- Closes the right side of a laser head's vertical axis against spatter and dust. 300 a year.
- Datum: mid-width of the carriage's front face, at the beam's mid-height; x right, z up.
- Carriage: edge at x 65, 15 mm thick, z -67 to 197. M4 threads in that edge, 7.5 mm behind the front face, at z 82 and 165.
- Pleated curtain: x ±64, lying 28.5 to 37 mm in front. Its end strips have outer faces at z -63.5 and 195.5, each with an M3 thread at x 56, 33 mm in front. A bottom plate shares the lower screw.
- Slide: x ±56, front face 38 mm forward, moving in z. The head on it is x ±45 wide.
- Horizontal bellows beside the carriage: they come to 5 mm behind its front face, up to z 68.
- Load: the pull of the curtain only.

Three things move close by, and their gaps draw the outline. A folded tray in 1.5 mm DC01 can do the whole job in one piece.

Its web lies against the carriage's edge, 1 mm outside the curtain. A front rim turns in to x 51. It overlaps the curtain by 13 mm and guides it, passes 1 mm in front of the slide, and stays 6 mm clear of the head.

Short rims at top and bottom are the tabs to which the curtain's end strips are screwed, so no extra brackets are needed.

Towards the back the web is stepped. Up to z 70 it ends 4 mm behind the carriage's front face, 1 mm short of the horizontal bellows. Above that it runs to the carriage's full depth, and there the two M4 screws hold it.

Behind the tabs the web runs on to z -65 and 197, the cover's full height. If it stopped clear of the bends, at z -60.5 and 192.5, it would leave a slot 4.5 mm high and 24 mm long between each tab and the carriage, the lower one just above the bottom plate. Only a relief slit 2 mm wide and 4.5 mm deep stays open beside each tab's bend, so that the tab folds without tearing the web.

The part in build123d (millimetres):

```python
"""Right Z cover. Shuts the side of the Z axis: its front rim guides the bellows, and its tabs hold their ends."""

import math
from build123d import *

RIGHT, LEFT, BACK, FRONT, UP, DOWN = (Vector(v) for v in ((1, 0, 0), (-1, 0, 0), (0, 1, 0), (0, -1, 0), (0, 0, 1), (0, 0, -1)))
CUT = Mode.SUBTRACT
THREAD_LOCK = ", thread lock"  # on the short screws that axes and doors shake


def both(half, mid=0):
    return (mid - half, mid + half)


def grid(xs, ys, zs):
    """All points with these coordinates; each is one number or several."""
    xs, ys, zs = (v if isinstance(v, (list, tuple)) else [v] for v in (xs, ys, zs))
    return [Vector(x, y, z) for x in xs for y in ys for z in zs]


def seat(at, z_way, x_way=None):
    return Location(Plane(at, x_dir=x_way, z_dir=z_way))


def point_in(frame, at):
    return (frame * Pos(Vector(at))).position


def way_in(frame, way):
    return point_in(frame, way) - frame.position


class Screws:
    """Like screws: where their heads bear, the way they are driven, and the thickness that they clamp."""

    def __init__(self, head, d, length, at, way, grip, lock=""):
        self.head, self.d, self.length, self.at, self.way, self.grip, self.lock = head, d, length, at, way, grip, lock

    def within(self, *frames):
        at = [point_in(f, p) for f in frames for p in self.at]
        return Screws(self.head, self.d, self.length, at, way_in(frames[0], self.way), self.grip, self.lock)


CLEARANCE = {3: 3.4, 4: 4.5, 4.2: 4.5, 5: 5.5, 6: 6.6, 8: 9}
COUNTERBORE = {3: 6.5, 4: 8, 5: 9.5, 6: 11, 8: 14.5}
SKIN = 1.5
PLATE = 3
CORNER_GAP = 0.2
BLOCK_H = 28
CARRIAGE_HALF = 65
BEAM_TOP = 68
CARRIAGE_T = 15
CARRIAGE_Z = (-67, 197)
SLIDE_T = 10
X_BELLOWS_H = 38
Z_COVER_Y, Z_COVER_Z, Z_COVER_RIM, Z_COVER_TAB = (-40.5, CARRIAGE_T), (-65, CARRIAGE_Z[1]), 15.5, -24  # the side covers of the Z axis
Z_ENDS = [seat(UP * z + way * SKIN, FRONT, way) for z, way in zip(Z_COVER_Z, (UP, DOWN))]
Z_END_SCREWS = [Screws("Button", 3, math.ceil(grip + PLATE), grid(-grip, both(56), BLOCK_H + SLIDE_T / 2), RIGHT, grip, THREAD_LOCK) for grip in (2 * SKIN, SKIN)]
Z_COVER_SCREWS = [Screws("Button", 4, 10, grid(s * (CARRIAGE_HALF + SKIN), CARRIAGE_T / 2, (82, 165)), LEFT * s, SKIN, THREAD_LOCK) for s in (-1, 1)]


def rods(points, way, d, span, mode=Mode.ADD):
    """A cylinder at each point, over span (a length, or from and to) along way."""
    start, end = span if isinstance(span, tuple) else (0, span)
    add([Solid.make_cylinder(d / 2, end - start, Plane(Vector(p) + way * start, z_dir=way)) for p in points], mode=mode)


def holes(points, way, d, span):
    rods(points, way, d, span, CUT)


def clear(screws, sunk=0):
    """Clearance holes, counterbored from sunk above the heads' seats."""
    holes(screws.at, screws.way, CLEARANCE[screws.d], screws.grip)
    if sunk:
        holes(screws.at, -screws.way, COUNTERBORE[screws.d], sunk)


def outline(plane, corners):
    """A sketch through corners (u, v), or (u, v, radius) where it is rounded."""
    with BuildSketch() as sketch:
        Polygon(*[c[:2] for c in corners], align=None)
        for u, v, r in (c for c in corners if len(c) == 3):
            fillet(sketch.vertices().sort_by_distance((u, v, 0))[0], r)
    return plane * sketch.face()


def prism(plane, corners, span, mode=Mode.ADD):
    """An outline extruded over span along the plane's normal."""
    extrude(outline(plane.offset(span[0]), corners), amount=span[1] - span[0], dir=plane.z_dir, mode=mode)


def bent(plane, line, t, span):
    """Sheet t thick on the left of line, over span; a corner's third number is its inside radius, if that isn't t."""
    points = [Vector(c[:2]) for c in line]
    ways = [(b - a).normalized() for a, b in zip(points, points[1:])]
    near, far = [], []
    for corner, p, a, b in zip(line, points, ways[:1] + ways, ways + ways[-1:]):
        q = p + UP.cross(a + b) * (t / (1 + a.dot(b)))
        r, turn = corner[2] if len(corner) == 3 else t, a.cross(b).Z
        near.append((p.X, p.Y, r + t * (turn > 0)) if abs(turn) > 1e-6 else (p.X, p.Y))
        far.append((q.X, q.Y, r + t * (turn < 0)) if abs(turn) > 1e-6 else (q.X, q.Y))
    prism(plane, near + far[::-1], span)


def pan(xs, ys, zs, face, t, without=()):
    """A folded pan that fills the box: its face looks that way, and it has a rim on each side but those left out."""
    low, high = Vector(xs[0], ys[0], zs[0]), Vector(xs[1], ys[1], zs[1])
    rims = [w for w in (RIGHT, LEFT, BACK, FRONT, UP, DOWN) if not w.dot(face) and w not in without]
    for rim in rims:
        along = face.cross(rim)
        plane = Plane((low + high) / 2, x_dir=face, z_dir=along)
        deep, wide, long = (abs((high - low).dot(w)) / 2 for w in (face, rim, along))
        first, last = -along in rims, along in rims
        bent(plane, [(deep, 2 * t * (-rim in rims) - wide), (deep, wide), (-deep, wide)], t, (2 * t * first - long, long - 2 * t * last))
        bent(plane, [(deep - 2 * t, wide), (-deep, wide)], t, ((t + CORNER_GAP) * first - long, long - (t + CORNER_GAP) * last))


xs = (CARRIAGE_HALF + SKIN - Z_COVER_RIM, CARRIAGE_HALF + SKIN)
x_bellows = BLOCK_H + CARRIAGE_T - X_BELLOWS_H
with BuildPart() as cover:
    pan(xs, (Z_COVER_Y[0], Z_COVER_TAB), Z_COVER_Z, RIGHT, SKIN, without=[BACK])
    low, high, step = Z_COVER_Z[0] + 3 * SKIN, Z_COVER_Z[1] - 3 * SKIN, BEAM_TOP + 2
    slit = Z_COVER_TAB + 2  # a relief slit beside each tab's bend; behind it the web has the cover's full height
    web = [(Z_COVER_TAB, low), (slit, low), (slit, Z_COVER_Z[0]), (x_bellows - 1, Z_COVER_Z[0], 2), (x_bellows - 1, step, 1),
           (Z_COVER_Y[1], step, 2), (Z_COVER_Y[1], Z_COVER_Z[1], 2), (slit, Z_COVER_Z[1]), (slit, high), (Z_COVER_TAB, high)]
    prism(Plane.YZ, web, (CARRIAGE_HALF, xs[1]))
    clear(Z_COVER_SCREWS[1])
    for screws, end in zip(Z_END_SCREWS, Z_ENDS):
        clear(screws.within(end))

result = cover.part
```
